Behind a vertical slide unit hangs a NEMA 23 motor (47.14 mm hole square, 38.1 mm pilot) that turns a ball screw through a belt of 72 mm centres; this part holds the motor and lets the belt be tensioned. With the unit's back face as zero, the screw's axis is 26 mm in front and 19 mm to the right of the middle, the motor's axis 43.4 mm behind on the middle, and the belt runs 15 mm above the motor's face, pulling with 130 N. A cover box leaves 91 mm of width and 82.5 mm of depth, the motor's lead with its 16 x 6 mm plug must pass up beside the motor, and 300 are required per year.

The belt is short and endless, so the motor itself has to move. The part is a horizontal shelf of 8 mm 6061-T6, 90 x 82.5 mm, milled because it needs an accurate pilot slot and threads in its edges.

The pilot opening and the four 4.5 mm screw slots are each lengthened by 4 mm, front to back. The belt runs 15° off that direction, so its centres change by 4 x cos 15° = 3.9 mm. The pilot slot guides the motor as it slides.

Three M4 threads in the front edge join the shelf to the unit; 8 mm of thickness leaves 2 mm of metal on either side of them. The belt pulls 11 mm above those screws. About the shelf's upper edge that leaves 130 x 7 = 0.9 N m, or 76 N a screw.

A notch 14 x 24 mm in the left edge passes the plug. Two M3 threads at the back hold the cover box.

The part in CadQuery (millimetres):

```python
"""Z motor plate: the unit's middle is at x = 0, its back face at y = 356, the motor's face at z = 558, and y runs to the back."""

import math
import cadquery as cq

PITCH = {3: 0.5, 4: 0.7}
CORE = {3: 2.5, 4: 3.3}
CLEARANCE = {4: 4.5}


def size(ends):
    return ends[1] - ends[0]


def mid(ends):
    return (ends[0] + ends[1]) / 2


SHEET = 1.5
MOTOR_HOLES = 47.14
PILOT_BORE = 38.2
Z_W = 94
Z_BODY_Y = (313, 356)
Z_WALL = 6
BOX_BACK = 440
POCKET_R = 6.5
SCREW_X = 19
SCREW_Y = 330
Z_CENTRES = 72
MOTOR_PLATE_Z = (558, 566)
Z_LEAN = math.degrees(math.asin(SCREW_X / Z_CENTRES))
Z_MOTOR = (0, SCREW_Y + Z_CENTRES * math.cos(math.radians(Z_LEAN)), MOTOR_PLATE_Z[0])
Z_TAKE_UP = 4
LEAD_NOTCH_X, LEAD_NOTCH_Y = -31, (378, 402)
PLATE_Y = (Z_BODY_Y[1], BOX_BACK - SHEET)


def blind_threads(d, xs, y, way, depth):
    """Thread and core bores from the face at y; way is 1 toward the back, -1 toward the front."""
    mouths = cq.Workplane("XZ", origin=(0, y, mid(MOTOR_PLATE_Z))).pushPoints([(x, 0) for x in xs])
    core_depth = depth + math.ceil(4 * PITCH[d]) / 2
    thread = mouths.circle(d / 2).extrude(-way * depth)
    core = (
        cq.Workplane("XZ", origin=(0, y, mid(MOTOR_PLATE_Z)))
        .pushPoints([(x, 0) for x in xs])
        .circle(CORE[d] / 2)
        .extrude(-way * core_depth)
    )
    return thread.union(core)


def tap(d, length, grip, xs, y, way):
    """Tapped holes: blind and 1.5 pitches past the tip."""
    return blind_threads(d, xs, y, way, math.ceil(2 * (length - grip) + 3 * PITCH[d]) / 2)


plate = (
    cq.Workplane("XY", origin=(0, PLATE_Y[0], MOTOR_PLATE_Z[0]))
    .box(Z_W - 4, size(PLATE_Y), size(MOTOR_PLATE_Z), centered=(True, False, False))
    .edges("|Z")
    .fillet(2)
)

lead_notch = (
    cq.Workplane("XY", origin=(-Z_W, LEAD_NOTCH_Y[0], MOTOR_PLATE_Z[0]))
    .box(LEAD_NOTCH_X + Z_W, size(LEAD_NOTCH_Y), size(MOTOR_PLATE_Z), centered=False)
    .edges("|Z")
    .fillet(POCKET_R)
)

pilot_slot = (
    cq.Workplane("XY", origin=Z_MOTOR)
    .slot2D(Z_TAKE_UP + PILOT_BORE, PILOT_BORE, 90)
    .extrude(size(MOTOR_PLATE_Z))
)

motor_slots = (
    cq.Workplane("XY", origin=Z_MOTOR)
    .rarray(MOTOR_HOLES, MOTOR_HOLES, 2, 2)
    .slot2D(Z_TAKE_UP + CLEARANCE[4], CLEARANCE[4], 90)
    .extrude(size(MOTOR_PLATE_Z))
)

result = (
    plate.cut(lead_notch)
    .cut(pilot_slot)
    .cut(motor_slots)
    .cut(tap(4, 16, Z_WALL, (-22, -11, 35), PLATE_Y[0], 1))
    .cut(tap(3, 8, SHEET, (-30, 30), PLATE_Y[1], -1))
)
```
